Hirers of a survey drone change its battery through an opening in the back of the fuselage. The aircraft also lands on its back, under a parachute. Design the lid, which must lift off with one hand.

From the middle of the opening on its seat plane (x forward, mm):
- Opening 178 long × 94 wide, corner radius 14, with a 3 mm ledge all round, except across the middle 69 of the front edge, where the battery slides forward.
- The fuselage's skin line is about 21 above the seat at the rear and 15 in front; the lid continues it.
- M3 threaded inserts in the seat: x 33, y ±38.
- Two turning toggles, 28 × 7, pivot on flats at x −96, y ±33, and reach over the lid's rear edge.
- Flat ground, with the aircraft on its back, would lie about 13 above the skin just ahead of the middle.
- Suction in flight: about 6 N.

Yearly need: 100. The lid is painted to match the fuselage.

A lid that continues a doubly curved back, with bosses inside, suits sintered PA12: no mould, and the shape comes straight from the fuselage. It has the skin's 1.1 mm wall and a 1.6 mm rim that stands on the ledge, with a 0.3 mm seam.

Suction is slight; rough landings and handling decide the fastening. Two 9 mm bosses run from the seat to the skin and take M3 screws. Their heads sit in 6.4 mm counterbores, so 6.5 mm of solid nylon is clamped. At the rear edge, flats continue the toggles' seats, so the toggles bear evenly.

For lifting, a knob stands on the centreline at x 14. Its head is 8 mm across on a 5 mm neck, which fingertips can get under. At 7 mm high it stays about 6 mm clear of flat ground.

CAD program (CadQuery, mm):

```python
"""Battery hatch. x runs forward from the spinner's base and z up from the wing's chord plane; the brief's datum is at (567, 0, 14)."""

import math
import cadquery as cq


def sin(angle):
    return math.sin(math.radians(angle))


def cos(angle):
    return math.cos(math.radians(angle))


def tan(angle):
    return math.tan(math.radians(angle))


X, Z = cq.Vector(1, 0, 0), cq.Vector(0, 0, 1)
SIDES = (1, -1)  # left, right
FAR = 150  # a cut that runs right out of a piece
SEAM = 0.3
BOSS_D = 8
WALL, SKIN = 1.1, 0.9
SHAFT_Z, KEEL = -16, -98
HULL = [(0, 27, 11, SHAFT_Z, -43, 0.5, 0.5), (25, 35, 15, -15, -55, 0.65, 0.55), (72, 50, 22, -12, -76, 0.95, 0.55),
        (124, 68, 26, -8, -96, 1.25, 0.42), (150, 72, 27, -5, KEEL, 1.35, 0.35), (230, 76, 28, 5, KEEL, 1.5, 0.32),
        (340, 75, 33, 13, KEEL, 1.3, 0.32), (440, 72, 37, 13, KEEL, 0.95, 0.32), (500, 69, 34, 6, KEEL, 0.7, 0.34),
        (560, 66, 29, -5, -95, 0.48, 0.37), (640, 63, 28, -8, -89, 0.42, 0.4), (700, 60, 36, -8, -83, 0.5, 0.42),
        (770, 56, 46, -6, -70, 0.55, 0.45), (825, 48, 50, -5, -48, 0.58, 0.5), (878, 40, 47, -4, -40, 0.55, 0.5),
        (920, 34, 33, -4, -37, 0.5, 0.5), (950, 32, 27, -5, -36, 0.5, 0.5)]
NOSE_X = 982
FRAME = 1.6
ROOT = 150
KINK = 312
APEX, SWEEP = 572, 22
KINK_TRAIL, INNER_TRAIL_SWEEP = 171, 12
WING_FOIL = ((0.17, 0.165, 0.06), (0.082, 0.08, 0.07))  # nose, middle and tail weights above and below
BLEND = [(15, 0.55, -11), (42, 0.32, -9), (69, 0.15, -6), (96, 0.05, -3), (123, 0.01, -1), (ROOT, 0, 0)]  # y, swell, droop
SOLID_TRAIL = 16
END_RIB = 2
BATTERY_HATCH = (567, 178, 94, 14, 14)
TOGGLE_X = 471
TOGGLE_Y = 33
TOGGLE = (28, 7)
HATCH_SCREW_X, HATCH_SCREW_Y, HATCH_SCREW_SEAT = 600, 38, 20.5
KNOB_X, KNOB_D, KNOB_NECK, KNOB_HEIGHT = 581, 8, 5, 7  # the battery hatch is lifted by it


def lead(y):
    return APEX - y * tan(SWEEP)


def trail(y):
    return KINK_TRAIL - (KINK - y) * tan(INNER_TRAIL_SWEEP)


def running(steps):
    """The running total of the steps, from 0."""
    totals = [0]
    for step in steps:
        totals.append(totals[-1] + step)
    return totals


def span(run, value):
    """The index of the last entry of a rising list that is not above the value."""
    return sum(entry <= value for entry in run) - 1


def eased(rows, count):
    """Rows at even steps, on curves through the given ones that never overshoot."""
    steps = [math.hypot(b[0] - a[0], 2 * max(abs(v - u) for u, v in zip(a[1:5], b[1:5]))) for a, b in zip(rows, rows[1:])]
    rates = [[(v - u) / h for u, v in zip(a, b)] for a, b, h in zip(rows, rows[1:], steps)]
    slopes = [rates[0], *([2 * p * q / (p + q) if p * q > 0 else 0 for p, q in zip(a, b)] for a, b in zip(rates, rates[1:])), rates[-1]]
    run, out = running(steps), []
    for i in range(count):
        s = i * run[-1] / (count - 1)
        k = min(span(run, s), len(steps) - 1)
        h, t = steps[k], (s - run[k]) / steps[k]
        out.append([(1 + 2 * t) * (1 - t) ** 2 * a + t * (1 - t) ** 2 * h * p + t * t * (3 - 2 * t) * b + t * t * (t - 1) * h * q
                    for a, b, p, q in zip(rows[k], rows[k + 1], slopes[k], slopes[k + 1])])
    return out


def domed_rows():
    """The fuselage's rows with their domed nose."""
    x, half, top, mid, keel, crown, bilge = HULL[-1]
    dome = [(x + (NOSE_X - x) * sin(a), half * cos(a), mid + (top - mid) * cos(a), mid, mid + (keel - mid) * cos(a), crown, bilge)
            for a in (15, 30, 45, 60, 72, 83)]
    return eased(HULL + dome, 60)


HULL_ROWS = domed_rows()


def hull_rows(wall=0):
    """The fuselage's rows; with a wall, those of the room inside."""
    rows = HULL_ROWS
    if not wall:
        return rows
    room = []
    for before, (x, half, top, mid, keel, crown, bilge), after in zip([rows[0], *rows], rows[:-1], rows[1:]):
        side, above, below = (wall * math.hypot(1, (after[i] - before[i]) / (after[0] - before[0])) for i in (1, 2, 4))
        chine = min(max(2 * crown - 1, 0), 1)
        room.append((x, half - side * (1 + chine / 4), top - above, mid - wall * chine, keel + below, crown, bilge))
    return room


def hull_top(x):
    k = span([row[0] for row in HULL_ROWS], x)
    (x0, _, z0, *_), (x1, _, z1, *_) = HULL_ROWS[k], HULL_ROWS[k + 1]
    return z0 + (z1 - z0) * (x - x0) / (x1 - x0)


def hull_section(x, half, top, mid, keel, crown, bilge):
    edges = []
    for high, power in ((top - mid, crown), (keel - mid, bilge)):
        fine = [cq.Vector(x, half * cos(a), mid + high * sin(a) ** (2 * power) * (a < 180)) for a in range(181)]
        run = running([(b - a).Length for a, b in zip(fine, fine[1:])])

        def along(share):
            i = min(span(run, share * run[-1]), 179)
            return fine[i] + (fine[i + 1] - fine[i]) * ((share * run[-1] - run[i]) / (run[i + 1] - run[i]))

        ends = [(along(1 / 128) - along(0)) * 8, (along(1) - along(127 / 128)) * 8]
        edges.append(cq.Edge.makeSpline([along(k / 16) for k in range(17)], tangents=ends, parameters=list(range(17)), scale=False))
    return cq.Wire.assembleEdges(edges)


def hull(wall=0):
    return cq.Solid.makeLoft([hull_section(*row) for row in hull_rows(wall)])


def foil_height(weights, share):
    """An aerofoil's height over its chord line, in chords, at a share of the chord."""
    nose, middle, tail = weights
    return math.sqrt(abs(share)) * (1 - share) * (nose * (1 - share) ** 2 + 2 * middle * share * (1 - share) + tail * share ** 2)


def foil_side(y, weights, side, outer, swell, droop):
    """The upper or lower curve of a section: the inside of the skin, or its outside. Swell draws it up toward the spine."""
    front = lead(y) - SKIN
    chord = front - trail(y)

    def point(t):
        share = t * t
        x, z = front - chord * share, side * chord * foil_height(weights, share)
        z += droop * share ** 3
        if side > 0:
            z += swell * (hull_top(x) - z) * (1 - (1 - share) ** 10) * (1 - share ** 6)
        return cq.Vector(x, y, z)

    ways = [(point(k / 14 + 1e-4) - point(k / 14 - 1e-4)).normalized() for k in range(1, 14)]
    normals = [X, *(cq.Vector(way.z, 0, -way.x) * side for way in ways), Z * side]
    return cq.Edge.makeSpline([point(k / 14) + normal * (SKIN * outer) for k, normal in enumerate(normals)], parameters=list(range(15)))


def wing_foil(y, outer, swell, droop):
    upper, lower = (foil_side(y, weights, side, outer, swell, droop) for weights, side in zip(WING_FOIL, SIDES))
    edges = [upper, lower]
    if outer:
        edges.append(cq.Edge.makeLine(upper.endPoint(), lower.endPoint()))
    return cq.Wire.assembleEdges(edges)


def wing_planform(start, end):
    """Where a wing is hollow: between its end ribs, ahead of the solid trailing edge."""
    return (
        cq.Workplane("XY")
        .polyline([(trail(start) + SOLID_TRAIL, start), (APEX, start), (APEX, end), (trail(end) + SOLID_TRAIL, end)])
        .close()
        .extrude(FAR, both=True)
    )


def centre_body(outer=True):
    """Fuselage and wing roots as one shape: the outside, or the room in it."""
    stub = cq.Solid.makeLoft([wing_foil(y, outer, swell, droop) for y, swell, droop in BLEND])
    if not outer:
        stub = stub.intersect(wing_planform(BLEND[0][0] + END_RIB, ROOT - END_RIB).val())
    return cq.Workplane(obj=hull(0 if outer else WALL).fuse(stub, stub.mirror("XZ")))


def hatch_prism(hatch, inset=0, inward=0):
    """A hatch's outline, from its seat (or further in) out through the skin."""
    x, length, width, radius, seat = hatch
    return (
        cq.Workplane("XY", origin=(x, 0, seat - inward))
        .rect(length - 2 * inset, width - 2 * inset)
        .extrude(50)
        .edges("|Z")
        .fillet(radius - inset)
    )


def toggle_seat():
    """The flat on the spine on which the left hatch toggle turns."""
    body = hull()
    line = cq.Edge.makeLine(cq.Vector(TOGGLE_X, TOGGLE_Y, 0), cq.Vector(TOGGLE_X, TOGGLE_Y, FAR))
    point = cq.Vector(TOGGLE_X, TOGGLE_Y, max(v.Z for v in line.intersect(body).Vertices()))
    normal = cq.Workplane(obj=body).faces(">Z").val().normalAt(point)
    return cq.Plane(origin=point + normal * 0.5, xDir=X - normal * normal.x, normal=normal)


def toggle_pads():
    return cq.Workplane(toggle_seat()).slot2D(*TOGGLE).extrude(-2.5).mirror("XZ", union=True)


def lid(hatch):
    """A hatch cut from the skin, with a rim that stands on the ledge."""
    room = centre_body(False).intersect(hatch_prism(hatch, SEAM + FRAME, 1))
    return centre_body().intersect(hatch_prism(hatch, SEAM)).cut(room)


def lid_bosses(spots, hatch):
    """Screw bosses from a hatch's seat out to its skin."""
    return (
        cq.Workplane("XY", origin=(0, 0, hatch[4]))
        .pushPoints(spots)
        .circle(BOSS_D / 2 + 0.5)
        .extrude(40)
        .intersect(cq.Workplane(obj=hull(WALL / 2)))
    )


def knob():
    top = cq.Workplane("XY", origin=(KNOB_X, 0, hull_top(KNOB_X) + KNOB_HEIGHT))
    head = top.circle(KNOB_D / 2).extrude(-KNOB_HEIGHT / 2).edges("%CIRCLE").fillet(1.2)
    neck = top.circle(KNOB_NECK / 2).extrude(-(KNOB_HEIGHT + 2 * WALL))
    return neck.union(head)


screws = [(HATCH_SCREW_X, side * HATCH_SCREW_Y) for side in SIDES]
screw_seats = cq.Workplane("XY", origin=(0, 0, HATCH_SCREW_SEAT)).pushPoints(screws)

result = (
    lid(BATTERY_HATCH)
    .union(toggle_pads().intersect(hatch_prism(BATTERY_HATCH, SEAM)))
    .union(lid_bosses(screws, BATTERY_HATCH))
    .union(knob())
    .cut(screw_seats.circle(3.2).extrude(20))
    .cut(screw_seats.circle(1.7).extrude(-20))
)
```
